Two parallel link bars rock together on one pin in a robot's hip. Something must keep them apart there.

- Pin: 7.97 mm diameter.
- Bars: anodised aluminium, inner faces 37.2 mm apart, equally far from the leg's middle plane. Each has a 10 mm hole for its bush, chamfered 0.4 mm. The bush ends below the face.
- The bars rock by up to 17° either way and must stay free; 0.2 mm of end play in total is wanted.
- Sideways push: up to 100 N.
- A cylinder's tang turns nearby, so stay within 7.5 mm of the pin's axis.
- No grease, as the arena is full of grit.

Make 16 a year.

The bars rub on the ends of this sleeve without grease, so I turn it from acetal rod, which slides dry on anodised aluminium. It is 37.0 mm long, which leaves the 0.2 mm of play. The 8.1 mm bore slips over the pin.

The outside must be larger than the chamfered mouth of the bush hole, 10.8 mm, or the sleeve would slip into it. At 12 mm, with its own 0.4 mm chamfers, the end face reaches 11.2 mm. The touching ring is narrow: π/4 × (11.2² − 10.8²) = 6.9 mm². 100 N on it gives 14.5 MPa, which acetal bears, though this edge is where wear will show first.

The part in CadQuery (millimetres):

```python
"""Hip spacer."""

import cadquery as cq

LEAD_IN = 0.4
LINK_IN = 18.6
END_PLAY = 0.1
SPACER_D, SPACER_BORE = 12, 8.1
HIP_SPACER_L = 2 * LINK_IN - 2 * END_PLAY
outside = SPACER_D
bore = SPACER_BORE
length = HIP_SPACER_L

result = (
    cq.Workplane("XY")
    .circle(outside / 2)
    .circle(bore / 2)
    .extrude(length)
    .edges("%CIRCLE")
    .chamfer(LEAD_IN)
)
```
